- First gear after the motor in a small robot's wheel drive. It turns the motion through 90 degrees onto a fixed 2 mm pin, at 3.75:1, and passes it on at 2:1.
- Datum: where the motor's axis crosses the pin's; z runs along the pin, mm.
- Motor pinion: 8 teeth, module 0.5, 20 degrees, shift +0.3, reaching from 5.5 to 10 from the pin's axis.
- Next gear: 32 teeth, module 0.5, on a parallel axis 12 away, its face from z -1.1 to 0.8. Its 5.8 mm hub passes beside this part.
- A rib of the case backs the part at z -4.05, under the pinion. Another gear's hub starts at z 1.1.
- Motor torque 2.6 mN m stalled; about 1,080 rpm on the pin, greased.
- 4,000 a year.

A ring of 30 face teeth and a spur pinion of 16 have to turn as one, and moulding makes them in one piece. Acetal runs well on a steel pin and keeps its size. The bore is 2.2 mm.

The face teeth can't be wide. Inside a radius of 7.05 mm the motor pinion has no involute left to roll on. Outward the teeth grow thinner at the tip, and at 8.4 mm only 0.2 mm is left. I use 7.3 to 8.4 mm and shape each tooth along its length to suit. A web 1.2 mm thick and 17 mm across carries them. Its back lies 0.05 mm from the case's rib, so the pinion can't push the teeth out of mesh.

The spur teeth run from the web up to z 1, past the whole face of the next gear. At stall they carry 2.6 x 3.75 / 4 = 2.4 N, about 9 MPa at the root.

The part in build123d (millimetres):

```python
"""Crown gear. ."""

from math import acos, cos, pi, radians, sin, tan
from build123d import *

MODULE, PRESSURE, BACKLASH, SHIFT = 0.5, 20, 0.06, 0.3
PINION_TEETH = 8
CROWN_TEETH = 30
STEP_TEETH = 16
WHEEL_TEETH = 32
PIN_D = 2
RUNNING = 0.2
STACK_FOOT = -4  # the gears' faces along their axes
CROWN_Z = (-2.8, -1.7, 1)
CROWN_RIM = (7.3, 8.4)
BOTTOM = (Align.CENTER, Align.CENTER, Align.MIN)


def rod(places, d, z0, z1, mode=Mode.ADD):
    """Upright cylinders from z0 to z1."""
    with Locations(*[(x, y, z0) for x, y in places]):
        Cylinder(d / 2, z1 - z0, align=BOTTOM, mode=mode)


def polar(r, angle):
    return r * cos(angle), r * sin(angle)


def half_tooth(count, shift, r, backlash):
    """Half the angle that an involute tooth fills at radius r."""
    pressure = radians(PRESSURE)
    base = MODULE * count / 2 * cos(pressure)
    there = acos(base / max(r, base))
    return (pi / 2 + 2 * shift * tan(pressure) - backlash / MODULE) / count + tan(pressure) - pressure - tan(there) + there


def teeth(count, z, shift=0, turned=0, backlash=BACKLASH):
    """The outline of a spur gear at height z; a tooth points along X, or `turned` pitches from it."""
    pitch = MODULE * count / 2
    tip, root = pitch + MODULE * (1 + shift), pitch - MODULE * (1.25 - shift)
    foot = max(root, pitch * cos(radians(PRESSURE)))
    flare = 0.1 * (count >= WHEEL_TEETH)  # wheels widen toward the root
    left, right = ([polar(r, side * half_tooth(count, shift, r, backlash)) for r in (foot, (foot + tip) / 2, tip)] for side in (1, -1))
    with BuildSketch() as tooth:
        with BuildLine():
            ThreePointArc(*left)
            Line(left[2], right[2])
            ThreePointArc(*right)
            Polyline(right[0], *[polar(root - 0.1, side * (half_tooth(count, shift, foot, backlash) + flare / root)) for side in (-1, 1)], left[0])
        make_face()
    with BuildSketch(Plane.XY.offset(z)) as sketch:
        Circle(root)
        with PolarLocations(0, count, 360 * turned / count):
            add(tooth.sketch)
    return sketch.sketch


def crown_tooth_at(r):
    """The section of a crown tooth at radius r: the rack on which the pinion rolls there."""
    rolling = r * PINION_TEETH / CROWN_TEETH
    slope = tan(acos(MODULE * PINION_TEETH / 2 * cos(radians(PRESSURE)) / rolling))
    thick = 2 * pi * r / CROWN_TEETH - 2 * rolling * half_tooth(PINION_TEETH, SHIFT, rolling, 0) - 2 * BACKLASH
    half = [(thick / 2 + (-z - rolling) * slope, z) for z in CROWN_Z[:2]]
    with BuildSketch(Plane.YZ.offset(r)) as sketch:
        Polygon(*half, *[(-y, z) for y, z in reversed(half)], align=None)
    return sketch.sketch


with BuildPart() as tooth:
    loft([crown_tooth_at(r) for r in CROWN_RIM], ruled=True)
with BuildPart() as gear:
    rod([(0, 0)], 2 * CROWN_RIM[1] + 0.2, STACK_FOOT, CROWN_Z[0])
    with PolarLocations(0, CROWN_TEETH, 180 / CROWN_TEETH):
        add(tooth.part)
    extrude(teeth(STEP_TEETH, CROWN_Z[0], turned=0.5), CROWN_Z[2] - CROWN_Z[0], dir=(0, 0, 1))
    Hole((PIN_D + RUNNING) / 2)

result = gear.part
```
